- Holds the cell of a small quadcopter under its belly. Owners pull it off by hand to swap it, with 25 N at most; it must not drop out in flight.
- Datum: body centre, z from the table, nose toward −y.
- Belly: flat at z 12.5, 1 mm thick. It has four slots, 1.8 mm wide and 5.2 long, centred at x ±11.15, y −9.5 and 4.0, with free room above.
- Cell: 20 × 25 × 6 mm, on 0.5 mm tape, front end at y −13.2. Its last 2 mm are the sealed end, only 0.4 mm thick and level with the cell's underside.
- Over that end and behind it a circuit strip, 17 × 4 × 1.8 mm, centred at y 12.4, underside at z 9.35. It carries the plug, so it is pushed down at every fitting.
- A lid 1.2 mm thick lies flush with the rim and leaves the side walls free.
- The cell gets warm. Keep clear of the table.
- 200,000 a year.

The case is an open ABS box, 24 × 31.6 mm, with 1.1 mm walls and a 1 mm floor. It hangs from just under the belly down to z 3.3, which keeps it off the table.

Four hooks, 4.6 mm wide, grow from the side walls and pass the slots. Their 0.3 mm barbs catch the outer edges by 0.25 mm. The walls behind them bend, since the lid leaves them free. The barbs' undersides slope at 33° to the pull. About 16 N of side force in all frees them. Dry ABS on ABS has a friction of about 0.6, so the hooks as drawn let go at 16 × 2.05 = 33 N, 8 N over the limit. Before the mould is made, the slope must change to 20°, with the barbs' tips and the hooks' tops 0.35 mm higher to make room for it; the hooks then let go at 16 × 1.23 = 20 N. The plug's grip comes on top, so the whole pull is to be tested.

Two ribs rise under the circuit strip and take the plug's push, so the cell doesn't. Four more at the end walls carry the lid. Ten slots in the floor let warm air out.

The mould's parting steps up under the barbs, so it needs no slide.

The part in FreeCAD (millimetres):

```python
"""Battery case."""

import math

import FreeCAD as App
import Part
from FreeCAD import Vector

WALL = 1.0
STOUT = 1.2
ROOF = 1.35
DRAFT, RIB_DRAFT = 1.0, 0.5
PLAY = 0.1
BELLY = 12.5
FLOOR = BELLY + WALL
CASE_W, CASE_FRONT, CASE_REAR, CASE_BOTTOM, CASE_TOP, CASE_R = 24, -15.3, 16.3, 3.3, BELLY - 0.05, 0.8
CASE_WALL, LID_T = 1.1, STOUT
CASE_Y = (CASE_FRONT + CASE_REAR) / 2
TAB_YS, TAB_W, TAB_H = (-9.5, 4.0), 4.6, 2.5
BARB, BARB_RAMP = 0.3, 33  # its reach, and its underside's angle to the pull; 6 N bend a front hook clear and 2 N a rear one
VENT, VENT_X, VENT_YS = (1.5, 3.2), 5.8, (6.7, 9.7, 12.6)
CELL_L = 25
CELL_FRONT = -13.2
STRIP_T = 1.8
STRIP_TOP = CASE_TOP - LID_T - PLAY
CRADLE_X = 2.2


def lean(height, angle=DRAFT):
    return height * math.tan(math.radians(angle))


def outline(plan, z, inset=0.0):
    """The wire of a plan (centre x, centre y, width, length, corner radius) at a height."""
    x, y, width, length, radius = plan
    dx, dy = width / 2 - inset, length / 2 - inset
    signs = [(1, 1), (-1, 1), (-1, -1), (1, -1)]
    if radius == 0:
        points = [Vector(x + sx * dx, y + sy * dy, z) for sx, sy in signs]
        return Part.makePolygon(points + points[:1])
    r = radius - inset
    arcs = [Part.makeCircle(r, Vector(x + sx * (dx - r), y + sy * (dy - r), z), Vector(0, 0, 1), 90 * i, 90 * i + 90)
            for i, (sx, sy) in enumerate(signs)]
    edges = []
    for arc, following in zip(arcs, arcs[1:] + arcs[:1]):
        start = arc.valueAt(arc.LastParameter)
        end = following.valueAt(following.FirstParameter)
        edges += [arc, Part.makeLine(start, end)]
    return Part.Wire(edges)


def prism(plan, bottom, top, taper=0.0):
    """A plan carried from one height to another and narrowing on its way."""
    if taper == 0:
        return Part.Face(outline(plan, bottom)).extrude(Vector(0, 0, top - bottom))
    return Part.makeLoft([outline(plan, bottom), outline(plan, top, lean(abs(top - bottom), taper))], True, True)


def tab_places():
    return [(sx * (CASE_W - CASE_WALL) / 2, y) for sx in (1, -1) for y in TAB_YS]


def case_plan(inset=0.0):
    return (0, CASE_Y, CASE_W - 2 * inset, CASE_REAR - CASE_FRONT - 2 * inset, max(CASE_R - inset, 0.3))


def hook():
    """Rises from the side wall and catches over the belly; its ramped underside draws the case home, and lets go to a firm pull."""
    face, ramp = CASE_WALL / 2, FLOOR - 0.04
    profile = [(-face, CASE_TOP), (face, CASE_TOP), (face, ramp), (face + BARB, ramp + lean(BARB, 90 - BARB_RAMP)), (face + BARB, FLOOR + 0.55),
               (face - 0.1, CASE_TOP + TAB_H), (-face, CASE_TOP + TAB_H)]
    points = [Vector(x, -TAB_W / 2, z) for x, z in profile]
    return Part.Face(Part.makePolygon(points + points[:1])).extrude(Vector(0, TAB_W, 0))


def make_battery_case():
    case = prism(case_plan(), CASE_TOP, CASE_BOTTOM, DRAFT)
    case = case.makeFillet(0.5, [e for e in case.Edges if e.CenterOfMass.z < CASE_BOTTOM + 0.01])
    case = case.cut(prism(case_plan(CASE_WALL), CASE_TOP, CASE_BOTTOM + WALL, DRAFT))

    additions = []
    for x, y in tab_places():
        place = App.Placement(Vector(x, y, 0), App.Rotation(Vector(0, 0, 1), 0 if x > 0 else 180))
        additions.append(hook().transformed(place.toMatrix()))

    # ribs in the end walls carry the lid
    rib_x = (CASE_W - 4.6) / 2
    rib_y = (CASE_REAR - CASE_FRONT - 2 * CASE_WALL - 0.2) / 2
    for sx in (1, -1):
        for sy in (1, -1):
            plan = (sx * rib_x, CASE_Y + sy * rib_y, WALL, 0.9, 0)
            additions.append(prism(plan, CASE_BOTTOM + WALL, CASE_TOP - LID_T, RIB_DRAFT))

    # cradle under the protection strip, which takes the plug's push
    cradle_rear = CASE_REAR - CASE_WALL / 2
    cradle_l = cradle_rear - CELL_FRONT - CELL_L - PLAY
    for sx in (1, -1):
        plan = (sx * CRADLE_X, cradle_rear - cradle_l / 2, ROOF, cradle_l, 0)
        additions.append(prism(plan, CASE_BOTTOM + WALL, STRIP_TOP - STRIP_T, RIB_DRAFT))

    case = case.fuse(additions).removeSplitter()

    near, middle, far = VENT_YS
    vents = []
    for way in (1, -1):
        for x, y in [(0, middle), *((sx * VENT_X, y) for sx in (1, -1) for y in (near, far))]:
            vents.append(prism((x, CASE_Y + way * y, *VENT, 0.5), CASE_BOTTOM, CASE_BOTTOM + WALL))
    return case.cut(vents)


result = make_battery_case()
Part.show(result)
```
